A drone's camera hangs on three small motors. This piece joins the first, which pans, to the second, which rolls; 150 a year.

The origin is the camera's centre, with y forward and z up. The pan motor's face looks down at z = 57, centred on the z axis, with M2 threads at x = ±7. Four thin leads come out of its hollow shaft, in a 4 mm bore. The roll motor's back face is at y = -43, centred on the y axis, also with M2 threads at x = ±7. Both motors are 26 mm across.

Everything that rolls stays within 35 mm of the y axis and ahead of y = -31. The piece turns 90 degrees each way. Brackets stand 62 mm from the pan axis, and a fixed crossbar fills y = -56 to -36 above z = 49.

It carries 90 g, which a hard touchdown turns into 20 N, acting about 9 mm behind the camera's centre. It sits outdoors under a canopy.

The two motor faces are square to each other, so the piece is a bent strap: a flat under the pan motor, a slope, and an upright behind the roll motor. It reaches back to y = -46, well inside the brackets, and the slope passes at least 4 mm under the crossbar, which a square corner would hit.

Printed PA12 suits 150 a year, as it needs no tool and the shape has only one profile, 22 mm wide and 3 mm thick. The touchdown's 20 N acts some 35 mm from the upright and bends it with 0.7 N m. At the row of screw holes, where 17 mm of width remains, that gives 27 MPa, against roughly 45 for the material.

Each motor is held by two M2 screws in 2.4 mm holes. A 5 mm hole in the middle of the upper flat lets the leads out of the pan motor's shaft. The bends are rounded inside and out, so that no sharp corner starts a crack.

CAD program (build123d, mm):

```python
"""Pan arm."""

from build123d import *

CUT = Mode.SUBTRACT
SIDES = (1, -1)
BOX = 20
BAR_Z = 425
GIMBAL_Z = 366
GIMBAL_MOTOR_T = 12
GIMBAL_SCREW = 7


def across(axis, at):
    """The sketch plane square to an axis. Its coordinates are the other two, in the order x, y, z."""
    return {"X": Plane.YZ.offset(at), "Y": Plane.XZ.offset(-at), "Z": Plane.XY.offset(at)}[axis]


def prism(axis, sketch, start, end, mode=Mode.ADD):
    """Extrudes a sketch along an axis."""
    way = {"X": (1, 0, 0), "Y": (0, 1, 0), "Z": (0, 0, 1)}[axis]
    extrude(across(axis, min(start, end)) * sketch, abs(end - start), dir=way, mode=mode)


def rounds(axis, places, d, start, end, mode=Mode.ADD):
    """Round bosses or holes along an axis."""
    with BuildSketch() as circles:
        with Locations(*places):
            Circle(d / 2)
    prism(axis, circles.sketch, start, end, mode)


def outline(points, radius=0):
    """A polygon with rounded corners. A third number in a point is that corner's own radius."""
    with BuildSketch() as shape:
        with BuildLine():
            Polyline(*[p[:2] for p in points], close=True)
        make_face()
        for p in points:
            if r := (p[2] if len(p) > 2 else radius):
                fillet(shape.vertices().sort_by_distance((p[0], p[1], 0))[0], r)
    return shape.sketch


SHELF_Z = BAR_Z + BOX / 2
GIMBAL_SCREWS = [(s * GIMBAL_SCREW, 0) for s in SIDES]
PAN_FACE = SHELF_Z - GIMBAL_MOTOR_T - GIMBAL_Z
ROLL_FACE = -31
ARM_T = 3
GIMBAL_BORE = 4

back = ROLL_FACE - GIMBAL_MOTOR_T
with BuildPart() as arm:
    path = [(11, PAN_FACE, 0), (-16, PAN_FACE, 3), (back - ARM_T, PAN_FACE - 22, 8), (back - ARM_T, -11, 0), (back, -11, 0), (back, PAN_FACE - 24, 5), (-15, PAN_FACE - ARM_T, 2), (11, PAN_FACE - ARM_T, 0)]
    prism("X", outline(path), -11, 11)
    rounds("Z", GIMBAL_SCREWS, 2.4, PAN_FACE - ARM_T, PAN_FACE, CUT)
    rounds("Z", [(0, 0)], GIMBAL_BORE + 1, PAN_FACE - ARM_T, PAN_FACE, CUT)
    rounds("Y", GIMBAL_SCREWS, 2.4, back - ARM_T, back, CUT)

result = arm.part
```
